The output of a planetary reducer in an exercise machine. It collects the torque of four planet gears and passes it to a removable module on top. z = 0 is its underside, facing the gears.

- Planet pins: four on a radius of 21 mm, 90° apart. Each has a 4.52 mm stem, 5.5 mm long, and a shoulder that stops at z = 0.
- Two ball bearings, 35 × 47 × 7 mm, lie at z = 6.4 to 13.4 and 15.4 to 22.4. They must stay put axially.
- Fixed housing: 68 mm bore up to z = 6.4, where it closes in to the bearings' outside. Between the bearings, from z = 13.4 to 15.4, it has a rib with a 44 mm bore, which their outer rings stand against.
- The module's shaft has a hexagon head, 24 mm across flats and 27 across corners. It drops in from above and fills z = 20.9 to 25.9.
- 7 N·m continuous, 9 peak, reversing, at up to 60 rpm.
- With the module off, fingers and dirt must not reach the gears.
- Yearly need: 1,500.

At 9 N·m each pin pushes with 9 / (4 × 0.021) = 107 N, reversing. The pins are pressed into reamed 4.5 mm holes, so I want steel that keeps its grip; 42CrMo4 also stands up to the hexagon's wear. The body is turned, and only the socket and the pin holes need the mill.

A 53 mm flange, 5.7 mm thick, carries the pins. A 38 mm step above it touches only the lower bearing's inner ring and keeps the flange 0.7 mm off the fixed housing. Both bearings sit on a 35 mm neck, held against the housing's rib by the step below and by a circlip in a 33 mm groove above.

The socket is 24.1 mm across flats and 5.5 mm deep, with a 0.5 mm chamfer that guides the module in. Its rounded corners leave 2.8 mm of steel at the circlip's groove. Below, the piece is bored out to 22 mm to save weight, but a 2 mm web stays under the socket and shuts off the gears.

The model, in build123d:

```python
"""Planet carrier."""

import math
from build123d import *

WALL = 2.5
SLEEVE_Z, SLEEVE_H = 4, 137
DECK_Z = SLEEVE_Z + SLEEVE_H
RING_Z, RING_H = DECK_Z + WALL, 3.5
MODULE_Z = RING_Z + RING_H + 0.5
SPIGOT_H = 28
WELL_Z = MODULE_Z - SPIGOT_H
PLATE_T = 4
MOTOR_PLATE_Z = WELL_Z - WALL - PLATE_T
MODULE, SUN_TEETH, PLANET_TEETH = 0.7, 20, 40
ORBIT = MODULE * (SUN_TEETH + PLANET_TEETH) / 2
RING_W = 10
GEAR_HOUSING_H = 20
RING_GEAR_Z = MOTOR_PLATE_Z - GEAR_HOUSING_H - RING_W
SOCKET_AF = 24.1
SOCKET_DEEP = 5.5
CARRIER_Z = RING_GEAR_Z + 9.6
LEAD_IN = EDGE_BREAK = 0.3
CUT = Mode.SUBTRACT
AXIS = [(0, 0)]


def polar(radius, *angles):
    return [(radius * math.cos(math.radians(a)), radius * math.sin(math.radians(a))) for a in angles]


def corners(points):
    """The lines and arcs round points (x, y), (x, y, radius) or (x, y, -chamfer): each is (start, middle of an arc or None, end)."""
    turns = []
    for before, here, after in zip(points[-1:] + points[:-1], points, points[1:] + points[:1]):
        at, size = Vector(*here[:2]), here[2] if len(here) > 2 else 0
        back, on = (Vector(*before[:2]) - at).normalized(), (Vector(*after[:2]) - at).normalized()
        half = math.radians(back.get_angle(on)) / 2
        leg = size / math.tan(half) if size > 0 else -size
        turns.append((at + back * leg, at + (back + on).normalized() * (size / math.sin(half) - size) if size > 0 else None, at + on * leg))
    pieces = [p for turn, following in zip(turns, turns[1:] + turns[:1]) for p in (turn, (turn[2], None, following[0]))]
    return [p for p in pieces if (p[0] - p[2]).length > 1e-6]


def face_of(pieces):
    return Face(Wire([Edge.make_line(a, b) if m is None else Edge.make_three_point_arc(a, m, b) for a, m, b in pieces]))


def outline(points):
    face = face_of(corners(points))
    return face if face.normal_at().Z > 0 else -face


def half_section(outer, bore=None):
    """The points (radius, z) round a turned piece, from its outside and its bore as (diameter, z, corner), each with z rising."""
    inner = bore[::-1] if bore else [(0, outer[-1][1]), (0, outer[0][1])]
    return [(d / 2, *rest) for d, *rest in outer + inner]


def turned(outer, bore=None, mode=Mode.ADD):
    revolve(Plane.XZ * outline(half_section(outer, bore)), Axis.Z, mode=mode)


def rods(places, d, z0, z1, mode=Mode.ADD, end_d=None):
    """Cylinders or cones along z: d at z0, end_d at z1."""
    with Locations(*[Location((x, y, (z0 + z1) / 2), (0 if z1 > z0 else 180, 0, 0)) for x, y in places]):
        Cylinder(d / 2, abs(z1 - z0), mode=mode) if end_d is None else Cone(d / 2, end_d / 2, abs(z1 - z0), mode=mode)


def lead_in(d, at, inward, size=LEAD_IN):
    """The chamfer at the mouth of a bore of diameter d."""
    add(Solid.make_cone(d / 2 + size, d / 2 - size, 2 * size, Plane(at, z_dir=inward)), mode=CUT)


def prism(face, z0, z1, mode=Mode.ADD, taper=0):
    """A flat shape drawn from z0 to z1; with taper it narrows on the way."""
    for one in face.faces():
        way = 1 if z1 > z0 else -1
        extrude(Pos(0, 0, z0) * (one if one.normal_at().Z * way > 0 else -one), abs(z1 - z0), taper=taper, mode=mode)


def hexagon(af, r=0):
    return outline([(x, y, r) for x, y in polar(af / math.sqrt(3), *range(0, 360, 60))])


def groove(d, z0, z1, over, corner=0.0):
    """A groove of diameter d in a round of diameter over; corner is the radius at its root."""
    turned([(over + 1, z0), (over + 1, z1)], [(d, z0, corner), (d, z1, corner)], CUT)


CARRIER_FLANGE, CARRIER_SEAT, CARRIER_H = 5.7, 6.4, WELL_Z - 1 - CARRIER_Z
PLANET_PINS = polar(ORBIT, 0, 90, 180, 270)
CARRIER_WEB = CARRIER_H - SOCKET_DEEP - 2  # a web under the socket shuts fingers and dirt out of the gears
CARRIER = ([(53, 0, -0.5), (53, CARRIER_FLANGE, -0.3), (38, CARRIER_FLANGE), (38, CARRIER_SEAT), (35, CARRIER_SEAT), (35, CARRIER_H, -0.5)], [(22, 0, -0.5), (22, CARRIER_WEB)])
CARRIER_CLIP = CARRIER_SEAT + 16
PIN_SEAT_D, SOCKET_R, SOCKET_LEAD = 4.5, 1.6, 0.5

with BuildPart() as carrier:
    turned(CARRIER[0])
    rods(AXIS, CARRIER[1][0][0], 0, CARRIER_WEB, CUT)
    lead_in(CARRIER[1][0][0], (0, 0, 0), (0, 0, 1), 0.5)
    groove(33, CARRIER_CLIP, CARRIER_CLIP + 1.6, 35)  # DIN 471 35
    prism(hexagon(SOCKET_AF, SOCKET_R), CARRIER_H - SOCKET_DEEP, CARRIER_H, CUT)
    chamfer(carrier.faces().sort_by(Axis.Z)[-1].inner_wires()[0].edges(), SOCKET_LEAD)
    rods(PLANET_PINS, PIN_SEAT_D, 0, CARRIER_SEAT, CUT)
    rods(PLANET_PINS, PIN_SEAT_D + 2 * LEAD_IN, 0, LEAD_IN, CUT, PIN_SEAT_D)

result = carrier.part
```
